Working face of a fixture welding table, on a frame of ribs and aprons. We need 200 a year. Positions are from one corner.

- Cover 2,438.4 × 1,219.2 mm.
- Take 16 mm tooling in bores of 16.0 to 16.2 mm at 50.8 mm pitch, starting 25.4 mm from the edges. Clamps grip 9 to 13 mm walls.
- Ribs are centred every 304.8 mm both ways; aprons lie flush with all four edges. All are S355 plate, 10 mm within 0.3 mm, with straight upper edges.
- Locate their tabs, 38 mm long and 9 mm high, centred at each rib crossing and rib end, below the working face.
- Carry 17.8 kN, evenly spread. A 2 kN pull at any bore may lift the face 0.2 mm.
- Be flat within 0.63 mm in any 305 mm.
- Conduct 250 A to a clamp at the edge.
- Mass: 260 kg at most.

At 10 mm, the S355 stock of the ribs and aprons suits the clamps' grip. At 12 mm the plate would reach about 256 kg, just inside the limit, but would need a second stock.

For a 2 kN pull in mid-bay, 0.0116 × Fa²/D gives 0.11 mm for a solid plate on simple supports. The holes add to that, so the lift needs testing.

Laser cutting makes the outline, 48 × 24 bores of 16.1 mm and all slots without tooling. Ribs run midway between rows, 12.3 mm from the hole rims, so they block none.

Cross-shaped slots take the crossing tabs, and notches 10 mm deep take the aprons'. The slots are 10.35 mm wide, to accept plate at its upper limit. The tabs end 1 mm down. The plate is clamped to the ribs' straight edges and welded; flatness needs testing. It is oiled, not painted, to carry the current.

The part in CadQuery (millimetres):

```python
"""Top plate. The origin is at its middle, on the underside, not at the brief's corner; the working face is at z = 10."""

import cadquery as cq

IN = 25.4
LENGTH = 96 * IN
WIDTH = 48 * IN
PLATE = 10  # top, aprons and ribs: levelled coil plate within 0.3, the stock nearest 3/8 in
HOLE_D, GRID = 16.1, 2 * IN  # system 16 bores at the middle of their band (16 +0.2), on the inch grid
BAY = 12 * IN  # rib pitch
PLAY, STOCK_PLAY = 0.5, 0.35  # of a tab in its slot: between cut edges, and across the plate
TOP_TAB = 38  # tabs of aprons and ribs in the top
COLUMNS, ROWS = (round(size / GRID) for size in (LENGTH, WIDTH))
BAYS_X, BAYS_Y = round(LENGTH / BAY), round(WIDTH / BAY)
SLOT = PLATE + STOCK_PLAY

# Hole rims are sanded 0.2 before welding, the outer edges and corners of plate and aprons broken 0.5 after it; they are drawn sharp
result = (
    cq.Workplane("XY")
    .rect(LENGTH, WIDTH)
    .rarray(GRID, GRID, COLUMNS, ROWS)
    .circle(HOLE_D / 2)
    .extrude(PLATE)
    # notches for the aprons' tabs
    .rarray(BAY, WIDTH, BAYS_X - 1, 2)
    .rect(TOP_TAB + PLAY, 2 * PLATE)
    .cutBlind(PLATE)
    .rarray(LENGTH, BAY, 2, BAYS_Y - 1)
    .rect(2 * PLATE, TOP_TAB + PLAY)
    .cutBlind(PLATE)
    # a cross slot over each rib crossing
    .rarray(BAY, BAY, BAYS_X - 1, BAYS_Y - 1)
    .rect(TOP_TAB + PLAY, SLOT)
    .cutBlind(PLATE)
    .rarray(BAY, BAY, BAYS_X - 1, BAYS_Y - 1)
    .rect(SLOT, TOP_TAB + PLAY)
    .cutBlind(PLATE)
)
```
